The far side plate of a food belt conveyor joins two legs, loaded up to 750 N each, to bed, rollers and drive; it is hosed daily at 80 °C, and 30 are needed a year. In mm from the front leg's axis/its lower tab's underside, it meets 80 wide leg tabs at 0/0, 0/225, 1060/0 and 1060/225, a 250 wide motor trough at 205/-329, a tray guide at 305/-98.5, a take-up lug at 1215/183 and a hitch bracket at 1168/195. M8 bolts pass at -26/15, 73/88, 334/77, 477/77, 620/77, 763/77, 906/77, 825/12, 828/175, 1175/17, 1180/67, 1195/175, 1222/121 and, sliding, 1234/183 to 1268/183; M6 at -24/106, 173/82, 253/82, flush outside at 130/215, 270/215, 410/215, 550/215 and, from inside only, at 173/-18, 253/-18; M5 at 281/19, 281/45; the drive shaft at 205/32 enters with its 62 mm sprockets on, and its bearing takes M14 bolts 99 apart lengthwise.

Rollers, shaft and guides only line up if their holes do, so one laser cut in 5 mm stainless 304 plate sets them. The hanger for the motor trough belongs to the same plate, which saves a joint between drive shaft and motor. It is 250 mm wide at the trough and 200 mm above it, where its rear edge meets the tray guide, and it ends 5 mm below the trough to leave a ledge for the weld.

The shaft's hole is 64 mm, so the 62 mm sprockets pass with about 1 mm all round. The tail roller's bolt slides in a 9 mm slot with its end centres 34 mm apart. The holes for the flush M6 screws are drilled and countersunk afterwards; the heads are 3.7 mm deep and fit within the plate. The two M6 holes below the lower edge are tapped, since their screws go in from inside without a nut. Upper and lower edges lie level with the leg tabs, and the tail corners have a 15 mm radius.

CAD program (OpenSCAD, mm):

```openscad
// Far side plate.

$fn = 96;
eps = 0.01;

SIDES = [-1, 1];
PLATE = 5;
MEDIUM_SHEET = 3;
// clearance holes
CLEAR_5 = 5.5;
CLEAR_6 = 6.6;
CLEAR_8 = 9;
CLEAR_14 = 15;
SINK = 2.24;  // ISO 10642 head, in diameters
SIDE_FRONT = -40;
SIDE_TAIL = 1278;
SIDE_BOTTOM = 945;
SIDE_TOP = 1175;
TAIL_EDGE = [[1192, SIDE_BOTTOM], [SIDE_TAIL, 1118], [SIDE_TAIL, 1152], [1170, SIDE_TOP]];
TAIL_CORNER = 15;
HANGER_CORNER = 5;
// the tight return run slides over a bar, the slack one rolls over a rod
FRONT_SUPPORT = [-24, 1051];
REAR_SUPPORT = [825, 957];
BED_RODS = [[828, 1120], [1195, 1120]];
TIE_ROD = [-26, 960];
SUPPORT_RODS = concat([REAR_SUPPORT], BED_RODS);
FILLER_BOLTS = [[1175, 962], [1222, 1066]];
BELT_TOP = 1150;
BELT_WIRE = 1.6;
BED_Z = BELT_TOP - BELT_WIRE;
TAIL_DISC_D = 40;
TAIL_ROLLER = [1255, BED_Z - TAIL_DISC_D / 2];
LOWER_ROLLER = [1180, 1012];
// the tail roller's slot takes up 48 of belt, 1% of its length
TAKE_UP = 34;
TAKE_UP_X = 1251;
ROD_BOLTS = concat([TIE_ROD], SUPPORT_RODS, FILLER_BOLTS, [LOWER_ROLLER]);  // M8, on each side
CROSS_BAR_PITCH = 26;
GUIDE_BOLTS = concat([[73, 1033]], [for (k = [0:3]) [477 + 143 * k, 1022]]);
KEEP_X = 340;
KEEP_BOLTS = [for (k = [-3, -1, 1, 3]) [KEEP_X + 70 * k, 1160]];
CARRIAGE_STOP = [334, 1022];  // its sleeve is the guide's fixed point
DRIVE = [205, 977];
SHAFT_HOLE = 64;
BEARING_BOLTS = 99;
CHAIN_PITCH = 12.7;
CHAIN_LINKS = 60;
DRIVE_TEETH = 19;
MOTOR_TEETH = 15;
FREE_LINKS = CHAIN_LINKS - (DRIVE_TEETH + MOTOR_TEETH) / 2;
CHAIN_CENTRES = CHAIN_PITCH / 4 * (FREE_LINKS + sqrt(pow(FREE_LINKS, 2) - 2 * pow((DRIVE_TEETH - MOTOR_TEETH) / PI, 2)));
MOTOR_H = 75;
MOTOR_Z = DRIVE[1] - CHAIN_CENTRES;
PAD = [150, 30, 10];
NIP_X = 213;
NIP_L = 146;
NIP_H = 66;
NIP_FLOOR = DRIVE[1] - NIP_H / 2;
NIP_ROOF = DRIVE[1] + NIP_H / 2;
NIP_END = NIP_X + NIP_L / 2;
NIP_BOLT_PITCH = 80;
NIP_BOLT_RISE = 17;
NIP_HOLE = 7;
NIP_BOLTS = [for (way = SIDES) [NIP_X + way * NIP_BOLT_PITCH / 2, NIP_FLOOR - NIP_BOLT_RISE]];
HOOD_BOLTS = [for (way = SIDES) [NIP_X + way * NIP_BOLT_PITCH / 2, NIP_ROOF + NIP_BOLT_RISE]];
NIP_BAR_T = 10;
NIP_BAR_X = NIP_END - NIP_BAR_T / 2;
NIP_BAR_BOLTS = [for (way = SIDES) [NIP_BAR_X, DRIVE[1] + way * CROSS_BAR_PITCH / 2]];
TROUGH_W = 250;
HANGER_SHOULDER = 818;
TROUGH_Z = MOTOR_Z - MOTOR_H - PAD[2] - MEDIUM_SHEET;
GUARD_W = 200;

function unit(v) = v / norm(v);

// Arc that rounds a convex corner of a counterclockwise outline.
function fillet(before, corner, after, r) =
    let (
        u = unit(before - corner),
        v = unit(after - corner),
        half = acos(u * v) / 2,
        centre = corner + unit(u + v) * r / sin(half),
        first = corner + u * r / tan(half) - centre,
        start = atan2(first[1], first[0]),
        sweep = 180 - 2 * half,
        steps = ceil($fn * sweep / 360)
    )
    [for (i = [0:steps]) let (a = start + sweep * i / steps) centre + r * [cos(a), sin(a)]];

module holes(places, d) {
    for (p = places) translate(p) circle(d = d);
}

module slot(length, d) {
    hull() for (way = SIDES) translate([way * length / 2, 0]) circle(d = d);
}

// Hole down from z = 0, with a 90 degree countersink.
module countersunk_hole(d, head_r) {
    translate([0, 0, -PLATE - eps]) cylinder(h = PLATE + 2 * eps, d = d);
    translate([0, 0, -head_r]) cylinder(h = head_r + eps, r1 = 0, r2 = head_r + eps);
}

module outline() {
    x = DRIVE[0];
    foot_z = TROUGH_Z - PLATE;
    shoulder_left = [x - TROUGH_W / 2, HANGER_SHOULDER];
    foot_left = [x - TROUGH_W / 2, foot_z];
    foot_right = [x + TROUGH_W / 2, foot_z];
    shoulder_right = [x + TROUGH_W / 2, HANGER_SHOULDER];
    polygon(concat(
        [
            [SIDE_FRONT, SIDE_TOP],
            [SIDE_FRONT, SIDE_BOTTOM],
            [x - GUARD_W / 2, SIDE_BOTTOM],
            [x - GUARD_W / 2, HANGER_SHOULDER],
            shoulder_left
        ],
        fillet(shoulder_left, foot_left, foot_right, HANGER_CORNER),
        fillet(foot_left, foot_right, shoulder_right, HANGER_CORNER),
        [
            shoulder_right,
            [x + GUARD_W / 2, HANGER_SHOULDER],
            [x + GUARD_W / 2, SIDE_BOTTOM],
            TAIL_EDGE[0]
        ],
        fillet(TAIL_EDGE[0], TAIL_EDGE[1], TAIL_EDGE[2], TAIL_CORNER),
        fillet(TAIL_EDGE[1], TAIL_EDGE[2], TAIL_EDGE[3], TAIL_CORNER),
        [TAIL_EDGE[3]]
    ));
}

module profile() {
    difference() {
        outline();
        holes(concat(ROD_BOLTS, GUIDE_BOLTS, [CARRIAGE_STOP]), CLEAR_8);
        translate([TAKE_UP_X, TAIL_ROLLER[1]]) slot(TAKE_UP, CLEAR_8);
        // the shaft goes in with its sprockets on
        translate(DRIVE) {
            circle(d = SHAFT_HOLE);
            holes([for (way = SIDES) [way * BEARING_BOLTS / 2, 0]], CLEAR_14);
        }
        holes(concat(HOOD_BOLTS, [FRONT_SUPPORT]), NIP_HOLE);
        holes(NIP_BAR_BOLTS, CLEAR_5);
        holes(NIP_BOLTS, 6);  // tapped M6
    }
}

difference() {
    rotate([90, 0, 0])
        linear_extrude(height = PLATE, center = true)
            translate([0, -SIDE_BOTTOM]) profile();
    for (p = KEEP_BOLTS)
        translate([p[0], PLATE / 2, p[1] - SIDE_BOTTOM])
            rotate([-90, 0, 0]) countersunk_hole(CLEAR_6, SINK * 3);
}
```
